Needed: the straight part of a welding robot's forearm, 500 a year. It links a cast elbow bend to the wrist, with wires inside.

Distances are from the bend's shoulder.
- The wrist's face is at 448 mm
- Bend: Ø87 skin, to be continued flush; Ø78.9 spigot 44 mm long, joined for good, with two Ø6 pin holes at 22 mm, at 45° and 315°
- Wrist fitting: Ø78.96, reaching 31 mm in, removable. It has M4 threads at 13 and 24 mm from the wrist's face, four in each row, at 0°, 90°, 180° and 270°
- Screw heads must not stand out, as hoses rub along the arm
- Bending: 204 N m at the bend, falling to 80 N m at the wrist
- Twist: about 90 N m
- Splashes and spatter

A constant round section 448 mm long is an extrusion. I use 6061-T6 tube of Ø87 with a Ø78 bore, and machine only its ends.

Each end is bored to Ø79: 45 mm deep at the bend and 32 mm at the wrist. Both seats are 1 mm longer than what enters them, so the tube seats on its end faces. The bend's seat leaves 0.05 mm all round for epoxy, the wrist's only 0.02 mm for a sliding fit.

The seats have 4 mm of wall. At 204 N m the section there carries 204,000 / 20,700 = 10 MPa before the holes, so strength is ample and the full diameter serves stiffness.

The eight M4 holes are countersunk below the skin, which leaves about 1.5 mm of wall under the heads. The two Ø6 pin holes are reamed together with the bend once the tube is on it, so that they line up.

The part in build123d (millimetres):

```python
"""Forearm tube."""

import math
from types import SimpleNamespace
from build123d import *

FOREARM = 586
JOINT_SIZES = dict(
    name=("Large", "Elbow", "Wrist"),
    barrel=(152, 117, 88),
    length=(182, 142, 110),
    branch_z=(94, 79, 62),
    branch_x=(90, 66, 52),
    blend=(8, 5, 8),
    cap_t=(3, 2.5, 2.5),
    mark_angles=((0, 180), (180,), (180,)),
    pry_angle=(180, 180, 270),
    # Housing's inside
    cap_play=(0.6, 0.5, 0.4),
    wall=(5.5, 5, 4),
    mouth_wall=(5.5, 5, 5),
    bulkhead=(16, 10, 8),
    plate=(18, 11, 11),
    cord=(2, 1.5, 1.5),
    # Output flange, and the screws and dowels that hold the next link on it
    flange=(139, 105, 76),
    flange_t=(8, 6, 4),
    flange_hub=(66, 60, 42),
    flange_hub_h=(8, 8, 5),
    link_screw=((6, 20), (4, 14), (3, 10)),
    link_hole=(15.5, 11, 9),
    dowel_circle=(112, 80, 54),
    dowel=((6, 16), (5, 12), (3, 10)),
    shank=(5, 4, 2.5),  # of the diamond pins
    # Strain-wave gear and crossed roller bearing: one unit at elbow and wrists, a gear set and a larger bearing of its own on axes 1 and 2
    own_bearing=(True, False, False),
    gear_size=(40, 25, 17),
    ratio=(120, 100, 120),
    hub=(100, 64, 47),
    gear_body=(112, 86, 62),
    gear_flange=(135, 105, 78),
    gear_pilot=(106, 70, 50),
    main_bearing_w=(18, 18, 14),
    shoulder=(54, 42, 32),
    gear_flange_t=(14, 9, 6),
    gear_pilot_h=(4, 3, 3),
    cup=(101, 63.5, 43),
    cup_boss=(64, 40, 27),
    cup_boss_t=(6, 5, 3),
    gear_circle=(126, 96, 70),
    gear_screw=((6, 50), (5, 25), (4, 20)),
    gear_seal=(110, 77, 55),
    output_circle=(50, 42, 27),
    output_screws=(8, 8, 6),
    output_screw=((8, 40), (8, 20), (5, 14)),
    head_seat=(None, 4, 2),
    # Hollow output shaft
    quill=(22, 15, 12),
    quill_bore=(18, 12, 9),
    collar=(32, 24, 16),
    collar_h=(3, 3, 2),
    # Motor, its shaft and its bearings
    can=(114, 86, 62),
    can_flange=(139, 105, 78),
    can_flange_t=(9, 8, 7),
    nose=(54, 39, 31),
    stator=(98, 74, 50),
    stator_bore=(66, 51, 35),
    stack=(37, 30, 15),
    overhang=(5, 3, 0),  # of the stack, beyond the rotor's hub and round the front bearing's nose
    end_turn=(5, 4, 3),
    rotor_bore=(38, 28, 22),
    shaft_bore=(26, 19, 14),
    cam_seat=(30, 23, 17),
    lip_seal=((32, 42, 4), (24, 32, 4), (18, 24, 3)),
    bearing=((35, 47, 7), (25, 32, 4), (20, 27, 4)),
    bearing_name=("6807", "6705", "6704"),
    rear_flange_t=(3, 2, 2),
    snap_ring=((34, 38.5, 1.5), (24, 27, 1.2), (19.2, 21.6, 1.2)),
    tail_seal=((28, 4), (21, 3), (16, 3)),
    # Brake, encoders and board
    brake=(76, 56, 40),
    brake_h=(18, 12, 10),
    brake_seat=(33, 24, 19),
    ring=(44, 33, 26),
    ring_seat=(32, 23, 18),
    ring_h=(3.5, 3.5, 2.5),
    output_ring=(40, 28, 24),
    output_ring_h=(5, 5, 4),
    ring_screw=((3, 8), (3, 6), (2.5, 6)),
    small_screw=(4, 3, 3),
    motor_screw_l=(14, 12, 10),
    block_screw_l=(20, 16, None),
    stud=((14, 8), (10, 6), (10, 6)),
    cap_screw_l=(10, 8, 8),
    long_pillar=(22, 16, 13),
    pillar=(10, 9, 8),
    top_pillar=(12, 8, 7),
    pillar_nose=(6, 4.5, 4.5),
    board=(128, 100, 76),
    board_pin=((3, 36), (3, 30), (3, 26)),
    # Wiring; a terminal block is long, deep and high, and has its pitch and the height of its mouths
    wire=(3, 3, 2),
    shaft_wire=(3, 2, 2),
    harness_x=(62, 50, 37),
    branch_amps=(30, 30, 15),
    shaft_amps=(30, 15, 15),
    lead=(3, 2.4, 1.8),
    lead_slot=(12, 10, 8),
    lead_x=(66.5, 50.5, 37),
    small_lead_r=(42, 31.5, 23),
    bridge_r=(42, 31.5, 23.3),
    terminal=((19, 12.5, 21.5), (15.2, 9.5, 15), (11.4, 7.3, 8.5)),
    terminal_mouths=((6.35, 5.5), (5.08, 4.5), (3.81, 3)),
    # Ratings; a motor's amperes are the crest of its phase current
    motor_nm=(3.9, 1.9, 0.44),
    motor_amps=(29, 18, 5),
    peak_amps=(44, 27, 9),
    terminal_amps=(32, 24, 13.5),
    brake_nm=(4, 2, 0.6),
    rated=(330, 140, 39),
    peak=(500, 204, 70),
    speed=(120, 180, 180),
    gear_grams=(1700, 1500, 640),
    stator_grams=(930, 410, 95),
    rotor_grams=(370, 230, 60),
    brake_grams=(530, 230, 100),
)
FOIL_T = 0.5
BOARD_T = 1.6
CABLE_PLATE_T = 1
BRAKE_FLANGE_T = 2
WAVE_T = 1
BRANCH_STEP = 1
LEAD_IN = 0.5
NOSE_ROOM = 1
WAY_PLAY = 0.6
PILLAR_ANGLES = (90, 225, 315)
MOTOR_SCREW_ANGLES = (0, 120)
BLOCK_SCREW_ANGLES = (255, 285)
SENSOR = (5, 5, 1.5)
AIR_GAP = 0.5
POST_ANGLES = {"branch": 30, "shaft": 60}
BUS_PLUGS = {30: (22, 26, 8.5), 15: (16, 18, 6)}
CLEARANCE = {3: 3.4, 4: 4.5, 5: 5.5, 6: 6.6, 8: 9, 10: 11}
HEAD = {3: 5.5, 4: 7, 5: 8.5, 6: 10, 8: 13, 10: 16}
COUNTERSUNK = 2.24


def stacked(column):
    """One size of joint, with the heights at which its parts stand."""
    s = SimpleNamespace(**{key: values[column] for key, values in JOINT_SIZES.items()})
    s.bore, s.mouth, s.branch = s.barrel - 2 * s.wall, s.barrel - 2 * s.mouth_wall, s.barrel - BRANCH_STEP
    s.rim = s.length - FOIL_T - s.cap_t
    s.cap_seat = s.bore + 1
    s.cap_spigot = s.cap_seat - s.cap_play
    s.cup_z = s.flange_t + s.main_bearing_w
    s.boss_top = s.cup_z + s.cup_boss_t
    s.under = s.shoulder - s.bulkhead
    s.dowel_in = s.dowel[1] - s.flange_t + 0.5
    s.dowel_hole = s.dowel_in + 1
    s.way = HEAD[s.link_screw[0]] + WAY_PLAY
    s.counterbore = HEAD[s.output_screw[0]] + 0.5
    s.tail = s.quill - 0.5
    s.seal_circle = s.barrel - s.mouth_wall
    s.gear_face = s.shoulder + s.gear_flange_t
    s.gear_top = s.gear_face + s.gear_pilot_h
    s.seal_z = s.gear_top + 0.5
    s.washer_z = s.seal_z + s.lip_seal[2] + 1
    s.front_z = s.washer_z + WAVE_T
    s.floor = s.front_z + s.bearing[2]
    s.rotor_hub_z = s.floor + NOSE_ROOM
    s.stack_z = s.rotor_hub_z - s.overhang
    s.well_z = s.stack_z - s.end_turn - 1
    s.stack_top = s.stack_z + s.stack
    s.lead_z = s.stack_top + (s.end_turn + 1) / 2
    s.can_top = s.stack_top + s.end_turn + 2
    s.brake_z = s.can_top + s.rear_flange_t
    s.rear_z = s.brake_z - s.bearing[2]
    s.pillar_z = s.brake_z + BRAKE_FLANGE_T
    s.brake_hub_z = s.pillar_z + 1
    s.board_z = s.pillar_z + s.long_pillar
    s.board_top = s.board_z + BOARD_T
    s.shaft_top = s.board_z - SENSOR[2] - AIR_GAP
    s.ring_z = s.shaft_top - s.ring_h
    s.tail_seal_z = s.shaft_top - s.tail_seal[1] - 0.5
    s.output_ring_z = s.board_top + SENSOR[2] + AIR_GAP
    s.quill_top = s.output_ring_z + s.output_ring_h
    s.post = s.long_pillar + 2
    s.lug_z = s.pillar_z + s.post
    s.cable_plate_z = s.board_top + s.pillar
    s.cap_boss_z = s.cable_plate_z + CABLE_PLATE_T + s.top_pillar
    s.nose_h = s.length - FOIL_T - (COUNTERSUNK * s.small_screw - s.pillar_nose) / 2 - s.cap_boss_z
    s.pillar_circle = (s.can + s.stator) / 2
    s.plugs = {"branch": BUS_PLUGS[s.branch_amps], "shaft": BUS_PLUGS[s.shaft_amps]}
    s.plug_r = s.output_ring / 2 + 1
    s.release_r = s.brake / 2 - 3
    s.can_hole_angles = sorted((*PILLAR_ANGLES, *MOTOR_SCREW_ANGLES, *POST_ANGLES.values(), *(BLOCK_SCREW_ANGLES if s.block_screw_l else ())))
    s.lead_pitch = s.lead + 0.2
    return s


LARGE, ELBOW, WRIST = SIZES = [stacked(column) for column in range(3)]
FOREARM_D = 87
BEND_X = 86
FOREARM_L = FOREARM - BEND_X - WRIST.branch_x
FOREARM_BORE, FOREARM_SEAT, FOREARM_SEAT_DEPTH = 78, 79, 32
BEND_SPIGOT = 44
BEND_PIN = (6, 10)
BEND_PIN_Z = 22
BEND_PIN_ANGLES = (315, 45)
SLEEVE_CROSS_Z = (13, 24)
SLEEVE_CROSS_SCREWS = 8
SLEEVE_CROSS_SCREW = (4, 10)
DOWN = (Align.CENTER, Align.CENTER, Align.MAX)


def chamfered(profile):
    """The corners (diameter, z) of a turned profile; a third number chamfers that corner."""
    out = []
    for before, here, after in zip(profile[-1:] + profile[:-1], profile, profile[1:] + profile[:1]):
        if len(here) == 2:
            out.append(here)
            continue
        for other in (before, after):
            share = here[2] / math.hypot((other[0] - here[0]) / 2, other[1] - here[1])
            out.append((here[0] + (other[0] - here[0]) * share, here[1] + (other[1] - here[1]) * share))
    return out


def half_section(profile, radii=()):
    """A profile as a sketch to revolve about Z; radii: (number of the corner, radius)."""
    corners = [(d / 2, z) for d, z in chamfered(profile)]
    with BuildSketch() as sketch:
        Polygon(*corners, align=None)
        for number, radius in radii:
            fillet(sketch.vertices().sort_by_distance((*corners[number], 0))[0], radius)
    return Plane.XZ * sketch.sketch


def polar(radius, angle, z=0):
    return Vector(radius * math.cos(math.radians(angle)), radius * math.sin(math.radians(angle)), z)


def spaced(count, first=0):
    return [first + 360 * k / count for k in range(count)]


def radial(radius, angle, z):
    """A place on a round wall, its z pointing outward and its x along the wall's axis."""
    return Plane(polar(radius, angle, z), x_dir=(0, 0, 1), z_dir=polar(1, angle)).location


def countersunk_hole(size, depth, sunk=0.0):
    """What a countersunk screw's hole takes away below z = 0."""
    head, shank = COUNTERSUNK * size + 0.1, CLEARANCE[size]
    with BuildPart() as hole:
        revolve(half_section([(0, 1), (head + 2 * (1 + sunk), 1), (shank, -sunk - (head - shank) / 2), (shank, -depth), (0, -depth)]), Axis.Z)
    return hole.part


def bend_pin_places(d):
    """Cross pins that clock and lock the bonded tube at the bend's end, at a diameter d."""
    return [radial(d / 2, angle, BEND_PIN_Z) for angle in BEND_PIN_ANGLES]


def forearm_profile():
    far = FOREARM_L - FOREARM_SEAT_DEPTH
    return [(FOREARM_SEAT, 0, LEAD_IN), (FOREARM_D, 0, 0.3), (FOREARM_D, FOREARM_L, 0.3), (FOREARM_SEAT, FOREARM_L, LEAD_IN), (FOREARM_SEAT, far), (FOREARM_BORE, far), (FOREARM_BORE, BEND_SPIGOT + 1), (FOREARM_SEAT, BEND_SPIGOT + 1)]


def sleeve_cross_places(start=0, way=1):
    """Two rows of screws, measured from the wrist's face."""
    return [radial(FOREARM_D / 2 - 0.25, angle, start + way * z) for z in SLEEVE_CROSS_Z for angle in spaced(SLEEVE_CROSS_SCREWS // 2)]


with BuildPart() as part:
    revolve(half_section(forearm_profile()), Axis.Z)
    with Locations(*sleeve_cross_places(FOREARM_L, -1)):
        add(countersunk_hole(SLEEVE_CROSS_SCREW[0], 6), mode=Mode.SUBTRACT)
    with Locations(*bend_pin_places(FOREARM_D)):
        Cylinder(BEND_PIN[0] / 2, 10, align=DOWN, mode=Mode.SUBTRACT)

result = part.part
```
